Please design the floor of a small servo. It closes the case, carries the circuit board and backs up the glued motor. All sizes are in mm from the centre of the seam, y along the case, z up.

The case above has outer walls of 29.76 x 11.86 and is 27.76 x 9.86 inside. Four 1.4 screws at x ±4.4, y ±13.3 clamp the whole stack; their heads are 2.7 across and 1.16 high. The board, 9.6 x 14, is centred at y −6.75 with its underside at z 0.6. The motor, 10 wide, ends at z 1.1 on y 6.775; its rear boss and tags hang to z −0.1.

In the end wall at −y, a notch 3.8 wide runs from the seam up to z 4.3. A ribbon lead 1.2 thick lies at its top; the rest must be shut against dust.

Nothing may reach below z −2.6. Gate marks can't be trimmed flush, and the bottom face must stay clear of them. 200,000 a year.

One shallow moulding in PA6-GF30 does all three jobs. The floor is 1.0 mm thick and lies at z −1.0 inside, which clears the motor's tags by 0.9 mm.

A lip 0.6 mm high runs inside the case wall with 0.1 mm of play. It locates the cover, and its top is the board's seat. Two rests on the lip rise to 0.15 mm under the motor, so they take over if the glue lets go but don't hold the seam open.

A tongue 3.7 mm wide and 3.1 mm high fills the notch and leaves 1.2 mm for the ribbon, which just fills that gap and isn't pinched. Its upper edges are chamfered.

The corners are cut back for the screw heads, with 1.44 mm of plastic between head and seam. The outline is 29.5 x 11.6 mm at the seam, just inside the case wall. The pin gate sits in a 0.25 mm dimple in the middle of the face, so its stub ends flush.

CAD program (CadQuery, mm):

```python
"""Bottom cover. Here z = 0 is the plane on which the screw heads stand; the brief's seam is the lower one, at z = 2.6."""

import math
import cadquery as cq

CASE_L, CASE_W, CORNER_R = 29.5, 11.6, 1.1  # at the upper seam
WALL = 1.0
RIB = 0.8
DRAFT = 0.5
BASE_Z, SCREW_SEAT_Z, LOWER_SEAM_Z, UPPER_SEAM_Z = 0.6, 1.16, 2.6, 17.3
SCREW_X = 4.4
SCREW_Y = 13.3
SCREW_HOLE_D = 1.6
BOSS_R = 1.8
LIP_H, LIP_PLAY, NOOK_R, FLOOR_R = 0.6, 0.1, 0.4, 0.25
HEAD_RECESS_R, BASE_EDGE_R = 1.55, 0.4
DIMPLE_D, DIMPLE_DEPTH, GATE_PIP_D = 2.0, 0.25, 0.9
LEAD_Z = 6.3
OPENING_W = 3.8
OPENING_H = 1.2
MODULE_1, PINION_1, WHEEL_1 = 0.2, 9, 45
MODULE_4, PINION_4, WHEEL_4 = 0.3, 10, 31
SLIP = 0.02
UNIT_PLAY = 0.03
PIN_LEAD_IN = 0.2
EASE = 0.1
OUTPUT_Y = -4.75
MAIN_PIN_Y = OUTPUT_Y + MODULE_4 * (PINION_4 + WHEEL_4) / 2
MOTOR_Y = MAIN_PIN_Y + MODULE_1 * (PINION_1 + WHEEL_1) / 2 - (SLIP + UNIT_PLAY) / 2
DECK_Z = 15.7
MOTOR_L = 12.0
BOARD_Z = LOWER_SEAM_Z + LIP_H
STACK_PLAY = 0.15
MOTOR_REST_L = 3.0
SCREWS = [(sx * SCREW_X, sy * SCREW_Y) for sy in (-1, 1) for sx in (-1, 1)]
LEAN = math.tan(math.radians(DRAFT))
FLARE = (UPPER_SEAM_Z - LOWER_SEAM_Z) * LEAN  # how far the middle case widens down to the lower seam
MOTOR_END_Z = DECK_Z - MOTOR_L
TONGUE_Z = LEAD_Z - OPENING_H / 2


def level(z):
    return cq.Workplane("XY", origin=(0, 0, z))


def screw_corners(z, height, boss_r, nook_r=0):
    """Rounded blocks that take the case's corners, each with one corner concentric with its screw."""
    side = 4 * boss_r + 2 * nook_r
    return (
        level(z)
        .pushPoints([(x + math.copysign(boss_r, x), y + math.copysign(boss_r, y)) for x, y in SCREWS])
        .rect(side, side)
        .extrude(height)
        .edges("|Z")
        .fillet(boss_r + nook_r)
    )


def room_outline(z, grow=0):
    """The inside of the walls: a rectangle less the screw bosses in its corners, with the nooks beside them rounded."""
    width = CASE_W - 2 * (WALL - grow)
    length = CASE_L - 2 * (WALL - grow)
    plan = (
        level(z)
        .rect(width - 2 * NOOK_R, length - 2 * NOOK_R)
        .extrude(-1)
        .cut(screw_corners(z, -1, BOSS_R - grow, NOOK_R))
    )
    return level(z).add(plan.faces(">Z").wires().vals()).toPending().offset2D(NOOK_R)


case_outline = cq.Sketch().rect(CASE_W, CASE_L).vertices().fillet(CORNER_R)
cover = (
    level(LOWER_SEAM_Z)
    .placeSketch(case_outline)
    .extrude(BASE_Z - LOWER_SEAM_Z, taper=2 * DRAFT)
    .faces("<Z")
    .edges()
    .fillet(BASE_EDGE_R)
)
cover = cover.cut(screw_corners(BASE_Z, SCREW_SEAT_Z - BASE_Z, HEAD_RECESS_R))

# the lip locates the cover and carries the board; two rests on it back up the motor's glue
lip = room_outline(LOWER_SEAM_Z, FLARE - LIP_PLAY).extrude(LIP_H).faces(">Z").edges().chamfer(EASE)
rests = (
    level(BOARD_Z)
    .center(0, MOTOR_Y)
    .rect(CASE_W - 2 * (WALL + EASE), MOTOR_REST_L)
    .extrude(MOTOR_END_Z - STACK_PLAY - BOARD_Z)
)
room = (
    room_outline(MOTOR_END_Z, FLARE - LIP_PLAY - RIB)
    .extrude(BASE_Z + WALL - MOTOR_END_Z, taper=DRAFT)
    .faces("<Z")
    .edges()
    .fillet(FLOOR_R)
)
cover = cover.union(lip).union(rests).cut(room)

# the tongue fills the lead's notch up to the lead
tongue_t = WALL - FLARE + LIP_PLAY
tongue = (
    level(LOWER_SEAM_Z)
    .center(0, (tongue_t - CASE_L) / 2)
    .rect(OPENING_W - EASE, tongue_t)
    .extrude(TONGUE_Z - LOWER_SEAM_Z, taper=DRAFT)
    .faces(">Z")
    .edges("|Y")
    .chamfer(PIN_LEAD_IN)
)
cover = cover.union(tongue)

screw_holes = level(BASE_Z).pushPoints(SCREWS).circle(SCREW_HOLE_D / 2).extrude(BOARD_Z)
dimple = level(BASE_Z).circle(DIMPLE_D / 2).circle(GATE_PIP_D / 2).extrude(DIMPLE_DEPTH)
result = cover.cut(screw_holes).cut(dimple)
```
